Two pneumatic grippers, 94 mm in diameter, sit back to back on this beam at the end of a robot arm, which turns it over to swap parts in a lathe. Measured along the last axis from the robot's flange, an adapter offers its face at 16 mm, with four M5 threads at ±32 and ±14 mm and two 6 mm dowels at ±32 mm; the grippers' common axis crosses at 165 mm, their seats lie 30 mm to each side, and each has a 20 mm spigot 2.5 mm high, two M6 bolts 38 mm before and behind its axis, and a 6 mm dowel on the same circle, 20 degrees from the rear bolt. Four 4 mm hoses and two sensor leads leave the middle of the adapter within 22 mm of width, the load is 20 kg at most, and the yearly need is 150.

Weight at the end of an arm costs payload, so the beam is 6061-T6, milled half from each side out of one block. The foot's holes are drilled on end.

The body is 46 mm wide and 60 mm high, which puts both gripper seats on its milled faces. Each seat has a 20 mm pilot bore 3 mm deep, two M6 threads 14 mm deep and a reamed dowel hole, so a gripper goes back to the same place after service.

A slot 22 mm wide runs from the adapter to 100 mm, through the full height. Hoses and leads come out of the adapter into it and leave above and below. Two webs of 12 × 60 mm remain. With 20 kg at 165 mm, the bending stress beside the foot is 196 × 139 / 14,400 = 1.9 N/mm², so the slot costs nothing that matters.

The foot widens to 76 mm and is 10 mm thick, which leaves the four screws open to a key beside the body.

The part in CadQuery (millimetres):

```python
"""Gripper beam."""

import cadquery as cq

LEAD_IN = 0.5
PITCH = {3: 0.5, 4: 0.7, 5: 0.8, 6: 1, 8: 1.25, 10: 1.5, 12: 1.75, 16: 2}
CLEAR = {3: 3.4, 4: 4.5, 5: 5.5, 6: 6.6, 8: 9, 10: 11, 12: 13.5, 16: 18}
DOWEL = 6
DOWEL_DEPTH = 7
TOOL_OUT = 165
ADAPTER_H = 16
BEAM_W, BEAM_H, BEAM_FOOT = 46, 60, (76, 10)
BEAM_SLOT, BEAM_SCREWS = (22, 100), [(x, z) for x in (-32, 32) for z in (-14, 14)]
GRIP_D = 94
GRIP_CIRCLE = 76
GRIP_PILOT = 20
GRIP_TURN, GRIP_DOWEL_TURN = 15, 275  # so its air ports lie beside a bolt

BEAM_DOWELS = [(x, 0) for x in (-32, 32)]
FOOT_END = ADAPTER_H + BEAM_FOOT[1]
GRIP_SEATS = {
    "upper": cq.Plane(origin=(0, TOOL_OUT, BEAM_H / 2), xDir=(1, 0, 0), normal=(0, 0, 1)),
    "lower": cq.Plane(origin=(0, TOOL_OUT, -BEAM_H / 2), xDir=(-1, 0, 0), normal=(0, 0, -1)),
}


def beam_half():
    """The half of the beam at +x."""
    slot, slot_end = BEAM_SLOT
    slot_r, end_r = slot / 2 - 0.1, BEAM_W / 2 - 0.1
    foot, side, end = BEAM_FOOT[0] / 2, BEAM_W / 2, TOOL_OUT + GRIP_D / 2
    return (
        cq.Workplane("XY")
        .moveTo(0, slot_end)
        .lineTo(slot / 2 - slot_r, slot_end)
        .tangentArcPoint((slot / 2, slot_end - slot_r), relative=False)
        .lineTo(slot / 2, ADAPTER_H)
        .lineTo(foot, ADAPTER_H)
        .lineTo(foot, FOOT_END - 1)
        .tangentArcPoint((foot - 1, FOOT_END), relative=False)
        .lineTo(side + 4, FOOT_END)
        .tangentArcPoint((side, FOOT_END + 4), relative=False)
        .lineTo(side, end - end_r)
        .tangentArcPoint((side - end_r, end), relative=False)
        .lineTo(0, end)
        .close()
        .extrude(BEAM_H / 2, both=True)
    )


beam = beam_half().mirror("YZ", union=True)

# beam screws and dowels
beam = (
    beam.copyWorkplane(cq.Workplane("XZ", origin=(0, ADAPTER_H, 0)))
    .pushPoints(BEAM_SCREWS)
    .hole(CLEAR[5], BEAM_FOOT[1])
    .pushPoints(BEAM_DOWELS)
    .hole(6.1, BEAM_FOOT[1])
)

# pilot, bolts and dowel of the gripper; blind threads get a deeper core hole
for place in GRIP_SEATS.values():
    beam = (
        beam.copyWorkplane(cq.Workplane(place))
        .pushPoints([(0, 0)])
        .hole(GRIP_PILOT, 3)
        .polarArray(GRIP_CIRCLE / 2, 90, 360, 2)
        .hole(6, 14)
        .polarArray(GRIP_CIRCLE / 2, 90, 360, 2)
        .hole(6 - PITCH[6], 14 + 2 * PITCH[6])
        .polarArray(GRIP_CIRCLE / 2, GRIP_DOWEL_TURN + GRIP_TURN, 360, 1)
        .hole(DOWEL, DOWEL_DEPTH)
    )

# lead-in of the pilots
beam = (
    beam.edges("%CIRCLE")
    .filter(lambda e: abs(e.radius() - GRIP_PILOT / 2) < 0.01 and abs(abs(e.Center().z) - BEAM_H / 2) < 0.01)
    .chamfer(LEAD_IN)
)

result = beam
```
